This piece joins motor, leg, guard and lamp to the end of a drone's arm. Datum: the motor's axis where it crosses the arm's axis; x outboard, z up.

- Arm: tube 22 mm outside, 1 mm wall, ending at x = -15. Two side notches, 6 mm wide and 12 mm long, at its end; a 3.3 mm hole through top and bottom at x = -33.
- Motor: four M3 screws on a 25 mm circle, in rubber grommets made for 6 mm holes in a 3 mm panel whose top is at z = 15.5. Its leads drop at x = 10.6 and go into the tube.
- Leg: closes the underside at z = -15; two M3 screws at y = ±13.2.
- Guard: sits on a 38 mm cylinder; M3 screws at -90°, 0° and 90°, at z = -0.5, 10 and -0.5.
- Lamp: board 14 x 16.4 x 1.6 mm and a lens with a 1.5 mm rim, facing outboard.
- Loads: 24.5 N of thrust as a proof load; 220 N up from the leg in a drop; 27 N sideways, 165 mm below the arm.
- The unit comes off with hand tools. 80 a year.

Five neighbours meet here, and the lamp slots and tube keys are undercut. At 80 a year that points to laser-sintered PA12, with no tool and no extra set-ups.

The body is a cup, open below, so screws and leads are within reach until the leg closes it. The lamp board and lens slide up into slots in a snout, and the leg traps them. The top is a 3 mm deck with four 6 mm holes and a 17 x 8.4 mm window for the leads.

The tube enters a 22.2 mm bore, 30 mm long, where a drop's 220 N presses with about 2 MPa. A 2 mm slit below, and a cross slit behind it, let the clamp close. At 0.25 N m the pinch screw pulls about 420 N, 14 MPa under its washers.

The sideways load twists the mount by 27 x 0.165 = 4.5 N m. Two keys in the tube's notches could take it alone: 212 N each over 8.9 mm² is 24 MPa. A boss on top takes a lock screw into the tube's hole, so the mount can't slide off.

The part in CadQuery (millimetres):

```python
"""Motor mount. A cup, open below, that clamps on the tube. The leg closes it and traps the lamp."""

import math
import cadquery as cq

M3_CLEAR = 3.4
INSERT_D = 4
INSERT_HOLE = 6.8
TUBE_D, TUBE_WALL, TUBE_SEAT = 22, 1, 30  # the tube is sold ground to 22 h9
TUBE_SHORT = 15  # the tube ends this far inboard of the motor's axis
TUBE_KEY_W, TUBE_KEY_L, TUBE_KEY_PLAY = 6, 12, 0.2  # two notches take the mount's keys: a knock on leg or guard can't turn the rotor over
MOUNT_R, MOUNT_FOOT_R = 19, 18.5
MOUNT_TOP, MOUNT_WAIST, MOUNT_BOTTOM, MOUNT_DECK = 15.5, -4.5, -15, 3
MOUNT_ROOM, MOUNT_ROOM_CORNER, MOUNT_BOSS_R = 26.6, 4.4, 4.2
CLAMP_D, CLAMP_BORE, CLAMP_SLIT, CLAMP_RELIEF_Z = 27.5, 22.2, 2, -7
PINCH_X, PINCH_Z, PINCH_HALF, PINCH_LUG, PINCH_SPOT_D = -33, -15.5, 7, (12, 13, 4), 8.4  # 0.25 N m puts 14 MPa under the washers
LOCK_BOSS_D = 9
LEG_SCREWS = [(0, -13.2), (0, 13.2)]
LEAD_WINDOW = (17, 8.4, 2)
DAMPER_NECK = 6
SNOUT_X, SNOUT_W, SNOUT_TOP = 26, 18, 3.5
LAMP_W = 14
LAMP_H = 16.4
LAMP_BOARD_X = 17
LENS_X = 22.8
LENS_RIM_T = 1.5
SLOT_PLAY = 0.25
PCB_T = 1.6
MOTOR_PCD = 25
MOTOR_SCREWS = [(MOTOR_PCD / 2 * math.cos(math.radians(a)), MOTOR_PCD / 2 * math.sin(math.radians(a))) for a in range(45, 360, 90)]
GUARD_SCREWS = [(-90, -0.5), (0, 10), (90, -0.5)]  # angle, height
UP = (True, True, False)


def rounded(width, length, corner, height, x=0, z=0):
    """An upright block with rounded corners, standing at height z."""
    return cq.Workplane(origin=(x, 0, z)).box(width, length, height, centered=UP).edges("|Z").fillet(corner)


tube_end, clamp_end, deck = -TUBE_SHORT, -TUBE_SHORT - TUBE_SEAT, MOUNT_TOP - MOUNT_DECK
slit_end = -MOUNT_R - 2

part = (
    cq.Workplane("XZ")
    .polyline([(0, MOUNT_BOTTOM), (MOUNT_FOOT_R, MOUNT_BOTTOM), (MOUNT_R, MOUNT_WAIST), (MOUNT_R, MOUNT_TOP), (0, MOUNT_TOP)])
    .close()
    .revolve(360, (0, 0), (0, 1))
)

# Tube clamp with its lug and the lock screw's boss
clamp = (
    cq.Workplane("XY")
    .polyline([(clamp_end, 0), (clamp_end, CLAMP_D / 2 - 0.6), (clamp_end + 5, CLAMP_D / 2), (0, CLAMP_D / 2), (0, 0)])
    .close()
    .revolve(360, (0, 0), (1, 0))
)
lug_width, lug_height, lug_corner = PINCH_LUG
lug = (
    cq.Workplane(origin=(PINCH_X, 0, PINCH_Z + 2))
    .box(lug_width, 2 * PINCH_HALF, lug_height)
    .edges("|Y")
    .fillet(lug_corner)
)
lock_boss = cq.Workplane(origin=(PINCH_X, 0, 0)).circle(LOCK_BOSS_D / 2).extrude(MOUNT_TOP)
part = part.union(clamp).union(lug).union(lock_boss)

# Lamp snout
part = part.union(rounded(SNOUT_X, SNOUT_W, 2, SNOUT_TOP - MOUNT_BOTTOM, SNOUT_X / 2, MOUNT_BOTTOM))

# Room for screws and leads
leg_bosses = (
    cq.Workplane(origin=(0, 0, MOUNT_BOTTOM))
    .pushPoints(LEG_SCREWS)
    .circle(MOUNT_BOSS_R)
    .extrude(deck - MOUNT_BOTTOM)
)
room = rounded(MOUNT_ROOM, MOUNT_ROOM, MOUNT_ROOM_CORNER, deck - MOUNT_BOTTOM, z=MOUNT_BOTTOM).cut(leg_bosses)
tube_bore = (
    cq.Workplane("XY")
    .polyline([
        (clamp_end, 0),
        (clamp_end, CLAMP_BORE / 2 + 0.4),
        (clamp_end + 0.4, CLAMP_BORE / 2),
        (tube_end, CLAMP_BORE / 2),
        (tube_end, (TUBE_D - 5) / 2),
        (-8, (TUBE_D - 5) / 2),
        (-8, 0),
    ])
    .close()
    .revolve(360, (0, 0), (1, 0))
)
part = part.cut(room).cut(tube_bore)

# Keys for the tube's notches
key_tip = tube_end - (TUBE_KEY_L - TUBE_KEY_PLAY)
key_r = (TUBE_KEY_W - TUBE_KEY_PLAY) / 2
for side in (-1, 1):
    key = (
        cq.Workplane("XZ", origin=(0, side * (TUBE_D - TUBE_WALL) / 2, 0))
        .moveTo(tube_end, key_r)
        .lineTo(key_tip + key_r, key_r)
        .threePointArc((key_tip, 0), (key_tip + key_r, -key_r))
        .lineTo(tube_end, -key_r)
        .close()
        .extrude(1.2, both=True)
    )
    part = part.union(key)

# Slits, and the seats of the pinch screw's washers
part = part.cut(
    cq.Workplane(origin=((clamp_end + slit_end) / 2, 0, -CLAMP_D))
    .box(slit_end - clamp_end, CLAMP_SLIT, CLAMP_D, centered=UP)
)
part = part.cut(
    cq.Workplane(origin=(slit_end, 0, CLAMP_RELIEF_Z - CLAMP_D))
    .box(CLAMP_SLIT, CLAMP_D, CLAMP_D, centered=UP)
)
part = part.cut(
    cq.Workplane("XZ", origin=(PINCH_X, 0, PINCH_Z)).circle(M3_CLEAR / 2).extrude(PINCH_HALF, both=True)
)
for side in (-1, 1):
    part = part.cut(
        cq.Workplane("XZ", origin=(PINCH_X, side * PINCH_HALF, PINCH_Z))
        .circle(PINCH_SPOT_D / 2)
        .extrude(-side * 6)
    )

# Lamp tunnel, with slots for board and lens
part = part.cut(
    cq.Workplane(origin=(SNOUT_X - 8, 0, MOUNT_BOTTOM)).box(18, LAMP_W - 2, LAMP_H - 1, centered=UP)
)
for x, thickness in ((LAMP_BOARD_X, PCB_T), (LENS_X, LENS_RIM_T)):
    part = part.cut(
        cq.Workplane(origin=(x + thickness / 2, 0, MOUNT_BOTTOM))
        .box(thickness + 2 * SLOT_PLAY, LAMP_W + 2 * SLOT_PLAY, LAMP_H + SLOT_PLAY, centered=UP)
    )

# Motor face: four grommets on a 25 mm circle, and the window for the phase leads
part = part.cut(
    cq.Workplane(origin=(0, 0, deck)).pushPoints(MOTOR_SCREWS).circle(DAMPER_NECK / 2).extrude(MOUNT_DECK)
)
part = part.cut(rounded(*LEAD_WINDOW, MOUNT_DECK, (MOUNT_ROOM - LEAD_WINDOW[0]) / 2, deck))

# Inserts for leg, lock screw and guard
part = part.cut(
    cq.Workplane(origin=(0, 0, MOUNT_BOTTOM)).pushPoints(LEG_SCREWS).circle(INSERT_D / 2).extrude(INSERT_HOLE)
)
part = part.cut(
    cq.Workplane(origin=(PINCH_X, 0, MOUNT_TOP)).circle(INSERT_D / 2).extrude(-INSERT_HOLE)
)
for angle, z in GUARD_SCREWS:
    part = part.cut(
        cq.Workplane("YZ", origin=(MOUNT_R, 0, z))
        .circle(INSERT_D / 2)
        .extrude(-INSERT_HOLE)
        .rotate((0, 0, 0), (0, 0, 1), angle)
    )

result = part
```
